The lid of a spin coater turns on two friction inserts, knurled to be pressed into a plain bore, each 10 mm across and 18 mm long with a 12 x 0.5 mm flange, and this block holds them in line, one from each end, 40.5 mm above a steel deck that has two 5.5 mm holes 26 mm apart, parallel to the hinge axis and directly below it. The lid's two arms turn with it, their inner faces 44 mm apart, and its rim comes within 16 mm of the axis; the block must also stop the lid beyond 105°, by meeting an edge of the lid's carrier that lies 12.5 mm behind and 17 mm above the axis when shut. Each insert brakes with 0.9 N m, a 50 N push may act on the open lid 314 mm from the axis, resist and solvent vapour reach the block, and 120 are made a year.

The block is bearing seat, pedestal and end stop in one, so I mill it from solid 6061 and anodise it against the solvents.

It is 41 mm wide, which leaves 1.5 mm at each end for the inserts' flanges and running clearance. One 10 mm bore runs right through, so both inserts share an axis, and 5 mm of metal surrounds it. The inserts are pressed in, and their knurls keep them from turning in it: 0.9 N m is 180 N at the bore's wall.

The block is 20 mm thick with a round top. The carrier's edge swings on a radius of √(12.5² + 17²) = 21.1 mm and meets the flat rear face, 10 mm from the axis, at 53.7 + 61.7 = 115°.

A 50 N push there puts about 50 x 0.35 = 17.5 N m on the foot. Over a section of 41 x 20 mm that is 17,500 / 2,733 = 6.4 MPa. The foot has two M5 threads, 15 mm deep, so it is screwed from under the deck and no screw head lies in the wet.

The part in build123d (millimetres):

```python
"""Hinge block."""

from build123d import *

DOWN = (Align.CENTER, Align.CENTER, Align.MAX)
FLIP = Rot(180, 0, 0)
DECK_Z = 287
HINGE_THREAD_L = 15
HINGE_Z = 327.5
KNUCKLE_R = 10
KNUCKLE_W = 41
INSERT_D = 10
HINGE_SCREW_PITCH = 26


def holes(places, diameter, depth):
    """Holes that run along -z of each place."""
    with Locations(*places):
        Cylinder(diameter / 2, depth, align=DOWN, mode=Mode.SUBTRACT)


def circle_of(radius, count, z=0, start=0):
    return [Rot(0, 0, start + 360 * k / count) * Pos(radius, 0, z) for k in range(count)]


HINGE_SCREWS = circle_of(HINGE_SCREW_PITCH / 2, 2, start=90)

high = HINGE_Z - DECK_Z
with BuildPart() as knuckle:
    with BuildSketch(Plane.XZ):
        Rectangle(2 * KNUCKLE_R, high, align=(Align.CENTER, Align.MIN))
        with Locations((0, high)):
            Circle(KNUCKLE_R)
            Circle(INSERT_D / 2, mode=Mode.SUBTRACT)
    extrude(amount=KNUCKLE_W / 2, both=True)
    holes([screw * FLIP for screw in HINGE_SCREWS], 5, HINGE_THREAD_L)

result = knuckle.part
```
